This is the structure of a small quadcopter with four ducted fans; five are needed a year, for outdoor use in sun. Measured from the ground under the craft's centre, the fan axes stand 80 mm out on the diagonals. Each carries an 89 mm impeller, with its blade tips 67 to 73 mm up, over a 27.8 mm motor whose base sits at 39.4 mm on a 16 x 19 mm cross of M3 screws. The tips need a close, steady gap. Between the fans, a circuit board on a 30.5 mm square of M3 screws has its underside at 52.9 mm. A 34 x 72 x 30 mm battery is strapped below, with its top at 44 mm. A camera arm 10 mm wide and 7 mm high enters from the front at 49 mm, and a pair of 4.2 mm battery leads leaves at the rear. On the bay's floor lie a 12.5 mm capacitor, tied down 33 mm behind the centre, and a 12 mm buzzer, 37 mm to the side, which sounds downward. Three 2.3 mm leads from each motor come up through the floor, and so does a USB plug, 24 mm ahead of the centre. The motor's screws also hold a 33 mm foot under each seat. Each motor lifts 5.5 N; a hard landing pushes up under each with 155 N. The width limit is 250 mm.

Four ducts, their motor seats and the bay between them come out as one ASA print, because a joint between seat and duct would add its error to the tip gap, and separate ducts would need more screws. ASA also stands the sun. The print stands on its four seats, so seats and bores come out clean, and supports carry the rest.

The throat is 91 mm, for a 1.0 mm gap. It runs up to 73 mm, level with the blades' upper edge, which keeps the gap at 1.0 mm over the whole tip. If it ended at 69.5 mm, the bell mouth would open the gap to 1.4 mm at that edge. Each seat has a rim that centres the motor with 0.1 mm of play a side. Three struts carry it: 155 N / 3 on a 22 mm lever and a 7 x 8 mm section gives 15 MPa. They widen and blend into wall and seat, where the bending is highest.

A 3 mm floor and four webs, 3 mm at their thinnest, tie the ducts together. The front web has a gabled window for the camera arm. At the rear a tongue carries the battery leads, with a slot for a tie. Bosses 3.9 mm high lift the board off the floor. The width over the lips is 219 mm.

The part in build123d (millimetres):

```python
"""Frame. Four ducts, tied by the floor of the electronics bay and four webs, in one print."""

import math
from build123d import *

DIAGONAL = 160
AXIS = DIAGONAL / 2 / math.sqrt(2)
FANS = {"front left": (225, 1, -11), "front right": (315, -1, 25), "rear right": (45, 1, 32), "rear left": (135, -1, 41)}
DUCT_Z, LIP_Z = 46, 80
BORE_R, EXIT_R, DUCT_R, LIP_R = 45.5, 46.5, 48.8, 52.8
THROAT_Z0, THROAT_Z1 = 66, 73  # spans the blade tips, 67 to 73 mm up
RIM = 2.2
WEB_AT, WEB_T, WEB_TOP, WEB_SWEEP, WEB_R, WEB_INNER_R = 49, 3, 70, 3, 12, 14
FLOOR_T = 3
FLOOR_TOP = DUCT_Z + FLOOR_T
SEAT_Z, SEAT_T, SEAT_R = 35, 4.4, 16.5
MOTOR_Z = SEAT_Z + SEAT_T
SEAT_RIM_H, SEAT_PLAY = 4.5, 0.1  # the rim that centres the motor in its duct
STRUTS, STRUT_W, STRUT_T, STRUT_FLARE, STRUT_BLEND = 3, 7, 8, 3.5, 8
STRUT_IN, STRUT_KNEE, KNEE_R, ROOT_FLARE, ROOT_FLARE_AT = 15, 27, (12, 13), 3, 28
HAUNCH = (34, 23.5, 19)  # radii of the strut's underside at the duct's edge and at the seat's top and bottom
RELIEF_D = 8  # clears the shaft's clip
MOTOR_HOLES = [(8, 45), (9.5, 135), (8, 225), (9.5, 315)]  # 16 x 19 motor cross, M3: radius, and angle from the leads
MOTOR_VENTS, MOTOR_VENT_AT, MOTOR_VENT = 3, 9.3, (6, 3.6)  # cooling slots through motor base, seat and foot
LEAD_ANGLE, LEAD_WAY = 210, 7.6  # the leads leave beside the inner strut
M3_CLEAR = 3.4
M3_SINK = 6.8
MOTOR_R = 13.9
CHAMFER = 0.5
STACK = 30.5
BOSS_D = 8
BOSS_H = 3.9
STACK_AT = [(x * STACK / 2, y * STACK / 2) for y in (-1, 1) for x in (-1, 1)]
SUPPLY_D = 4.2
WIRE_HOLE_AT, WIRE_HOLE = (26, 7.3), (11.5, 5.5)
CAP_D = 12.5
TIE_W, TIE_T, TIE_Y = 2.5, 1, 33  # a cable tie holds the capacitor to the floor
TONGUE_W, TONGUE_Z, TONGUE_L, TONGUE_RISE, SHELF_L, LEAD_TIE_AT, LEAD_TIE_DROP = 2 * SUPPLY_D, 68.2, 39, 9, 16, 34, 4
TONGUE_PLACE = Pos(0, WEB_AT - WEB_T, WEB_TOP + 1.5) * Rot(TONGUE_RISE, 0, 0)
USB_AT = (6, -24)
USB_WAY = (12, 9.6)
BUZZER_D = 12
BUZZER_X = -37
BUZZER_CUP = (1.4, 5.1)
BUZZER_PORT = 4
ARM_W = 10
ARM_T = 7
ARM_PLAY = 0.2
BRACKET_SCREW_Y, BRACKET_SINK = (-39, -45), 1.2  # the heads lie ahead of the pack
BATTERY = (34, 72, 30)
STRAP_W, STRAP_T = 16, 1.2
UP = (Align.CENTER, Align.CENTER, Align.MIN)


def polar(r, angle):
    return r * math.cos(math.radians(angle)), r * math.sin(math.radians(angle))


def station(bearing):
    """The axes of one fan, with their origin on the ground; -x points to the craft's centre."""
    return Rot(0, 0, bearing) * Pos(DIAGONAL / 2, 0, 0)


def motor_holes(turn=0):
    return [polar(r, angle + turn) for r, angle in MOTOR_HOLES]


def star(reach, radius):
    """The room between the four ducts, out to reach."""
    with BuildSketch() as plan:
        Rectangle(2 * reach, 2 * reach)
        with GridLocations(2 * AXIS, 2 * AXIS, 2, 2):
            Circle(radius, mode=Mode.SUBTRACT)
    return plan.sketch


def motor_vents(turn=0):
    with BuildSketch() as slots:
        with PolarLocations(MOTOR_VENT_AT, MOTOR_VENTS, start_angle=90 + turn, angular_range=270):
            SlotOverall(*MOTOR_VENT, rotation=90)
    return slots.sketch


def strut():
    """Blends into the duct's wall, runs level, and bends down to the motor seat; it widens at both ends."""
    top, wall = DUCT_Z + STRUT_T, DUCT_R - 1
    with BuildPart() as part:
        with BuildSketch(Plane.XZ):
            with BuildLine():
                Line((STRUT_KNEE, top), (EXIT_R - STRUT_BLEND, top))
                RadiusArc((EXIT_R - STRUT_BLEND, top), (EXIT_R, top + STRUT_BLEND), -STRUT_BLEND)
                Polyline((EXIT_R, top + STRUT_BLEND), (wall, top + STRUT_BLEND), (wall, DUCT_Z), (HAUNCH[0], DUCT_Z))
                RadiusArc((HAUNCH[0], DUCT_Z), (HAUNCH[1], MOTOR_Z), -KNEE_R[0])
                Polyline((HAUNCH[1], MOTOR_Z), (HAUNCH[2], SEAT_Z), (STRUT_IN, SEAT_Z), (STRUT_IN, MOTOR_Z + SEAT_RIM_H))
                RadiusArc((STRUT_IN, MOTOR_Z + SEAT_RIM_H), (STRUT_KNEE, top), KNEE_R[1])
            make_face()
        extrude(amount=2 * STRUT_W, both=True)
        with BuildSketch():
            with BuildLine():
                half, flare_at = STRUT_W / 2, EXIT_R - 3 * STRUT_FLARE
                Polyline((0, 0), (0, half + ROOT_FLARE), (STRUT_IN - 1, half + ROOT_FLARE))
                TangentArc((ROOT_FLARE_AT, half), (STRUT_IN - 1, half + ROOT_FLARE), tangent=(-1, 0))
                Line((ROOT_FLARE_AT, half), (flare_at, half))
                TangentArc((flare_at, half), (wall, half + STRUT_FLARE), tangent=(1, 0))
                Line((wall, half + STRUT_FLARE), (wall, 0))
                mirror(about=Plane.XZ)
            make_face()
        extrude(amount=LIP_Z, mode=Mode.INTERSECT)
    return part.part


def duct():
    """One duct with its bell mouth, its struts and its motor seat."""
    arm, vents, rim_top = strut(), motor_vents(LEAD_ANGLE), MOTOR_Z + SEAT_RIM_H
    pocket = MOTOR_R + SEAT_PLAY
    with BuildPart() as part:
        with BuildSketch(Plane.XZ):
            with BuildLine():
                Polyline((BORE_R, THROAT_Z1), (BORE_R, THROAT_Z0), (EXIT_R, DUCT_Z), (DUCT_R, DUCT_Z), (DUCT_R, WEB_TOP + 0.5))
                TangentArc((DUCT_R, WEB_TOP + 0.5), (LIP_R, LIP_Z - 1.2), tangent=(0, 1))
                RadiusArc((LIP_R, LIP_Z - 1.2), (LIP_R - 1, LIP_Z), -1.2)
                Line((LIP_R - 1, LIP_Z), (LIP_R - RIM, LIP_Z))
                TangentArc((BORE_R, THROAT_Z1), (LIP_R - RIM, LIP_Z), tangent=(0, 1))
            make_face()
        revolve(axis=Axis.Z)
        with BuildSketch(Plane.XZ):
            Polygon((RELIEF_D / 2, SEAT_Z), (SEAT_R, SEAT_Z), (SEAT_R, rim_top), (pocket + CHAMFER, rim_top), (pocket, rim_top - CHAMFER),
                    (pocket, MOTOR_Z + 1.2), (pocket - 1, MOTOR_Z), (RELIEF_D / 2, MOTOR_Z), align=None)
        revolve(axis=Axis.Z)
        with PolarLocations(0, STRUTS, start_angle=180):
            add(arm)
        with Locations(Pos(0, 0, MOTOR_Z + 1.5) * Rot(0, 0, LEAD_ANGLE)):
            Box(SEAT_R + 2, LEAD_WAY, SEAT_RIM_H, align=(Align.MIN, Align.CENTER, Align.MIN), mode=Mode.SUBTRACT)
        with BuildSketch(Plane.XY.offset(SEAT_Z)):
            add(vents)
            with Locations(*motor_holes(LEAD_ANGLE)):
                Circle(M3_CLEAR / 2)
        extrude(amount=SEAT_T, mode=Mode.SUBTRACT)
    return part.part


def tongue():
    """Level below, and rising with the battery lead on top"""
    with BuildPart() as part:
        with BuildSketch(Plane.XY.offset(TONGUE_Z)):
            with Locations((0, WEB_AT - WEB_T)):
                Rectangle(TONGUE_W, TONGUE_L, align=(Align.CENTER, Align.MIN))
                Rectangle(2 * (AXIS - BORE_R - 2), SHELF_L, align=(Align.CENTER, Align.MIN))
        extrude(amount=LIP_Z - TONGUE_Z)
        split(bisect_by=Plane(TONGUE_PLACE), keep=Keep.BOTTOM)
        with Locations((TONGUE_PLACE * Pos(0, LEAD_TIE_AT, -LEAD_TIE_DROP - TIE_T / 2)).position):
            Box(TONGUE_W, TIE_W + 1, TIE_T + 1.2, mode=Mode.SUBTRACT)
    return part.part


fan, lead_rest, bay, inside = duct(), tongue(), star(WEB_AT + WEB_SWEEP, DUCT_R - 0.5), WEB_AT - WEB_T
with BuildPart() as part:
    with BuildSketch(Plane.XY.offset(DUCT_Z)):
        add(bay)
        with PolarLocations(WEB_AT + WEB_R, 4):
            Circle(WEB_R, mode=Mode.SUBTRACT)
    extrude(amount=WEB_TOP - DUCT_Z)
    with BuildSketch(Plane.XY.offset(FLOOR_TOP)):
        Rectangle(2 * (inside - WEB_INNER_R / 2), 2 * (inside - WEB_INNER_R / 2))
        with PolarLocations(inside - WEB_INNER_R, 4):
            Circle(WEB_INNER_R)
    extrude(amount=WEB_TOP, mode=Mode.SUBTRACT)
    with Locations(*[station(bearing) for bearing, _, _ in FANS.values()]):
        add(fan)
    # Bosses for the stack and the buzzer's cup
    with Locations(*[(x, y, FLOOR_TOP) for x, y in STACK_AT]):
        Cylinder(BOSS_D / 2, BOSS_H, align=UP)
    with Locations((BUZZER_X, 0, FLOOR_TOP)):
        Cylinder(BUZZER_D / 2 + BUZZER_CUP[0], BUZZER_CUP[1], align=UP)
        Cylinder(BUZZER_D / 2 + 0.15, BUZZER_CUP[1], align=UP, mode=Mode.SUBTRACT)
    # The tongue under the battery lead starts as a shelf between the rear ducts, and has a slot for its tie
    add(lead_rest)
    # Stack screws, slots for strap and tie, and ways for the motor leads, the USB plug and the buzzer's sound
    with Locations(*[Pos(x, y, DUCT_Z) * Rot(180, 0, 0) for x, y in STACK_AT]):
        CounterSinkHole(M3_CLEAR / 2, M3_SINK / 2, depth=FLOOR_T + BOSS_H, counter_sink_angle=90)
    with BuildSketch(Plane.XY.offset(DUCT_Z)):
        with GridLocations(BATTERY[0] + STRAP_T, 0, 2, 1):
            RectangleRounded(STRAP_T + 1, STRAP_W + 1.5, 0.6)
        with GridLocations(2 * WIRE_HOLE_AT[0], 2 * WIRE_HOLE_AT[1], 2, 2):
            SlotOverall(*WIRE_HOLE, rotation=90)
        with Locations(*[(x * (CAP_D + TIE_T) / 2, TIE_Y) for x in (-1, 1)]):
            RectangleRounded(TIE_T + 1, TIE_W + 1.5, 0.4)
        with Locations(USB_AT):
            RectangleRounded(*USB_WAY, 2)
        with Locations((BUZZER_X, 0)):
            Circle(BUZZER_PORT / 2)
    extrude(amount=FLOOR_T, mode=Mode.SUBTRACT)
    # A gabled window in the front web for the camera's arm and lead, and two screws for the arm
    with BuildSketch(Plane.XZ.offset(inside - WEB_T)):
        half, eaves = ARM_W / 2 + ARM_PLAY, FLOOR_TOP + ARM_T
        Polygon((-half, FLOOR_TOP), (half, FLOOR_TOP), (half, eaves), (0, eaves + half), (-half, eaves), align=None)
    extrude(amount=2 * WEB_T + WEB_SWEEP, mode=Mode.SUBTRACT)
    with Locations(*[Pos(0, y, DUCT_Z) * Rot(180, 0, 0) for y in BRACKET_SCREW_Y]):
        CounterBoreHole(1.3, 2.4, BRACKET_SINK, depth=FLOOR_T)

result = part.part
```
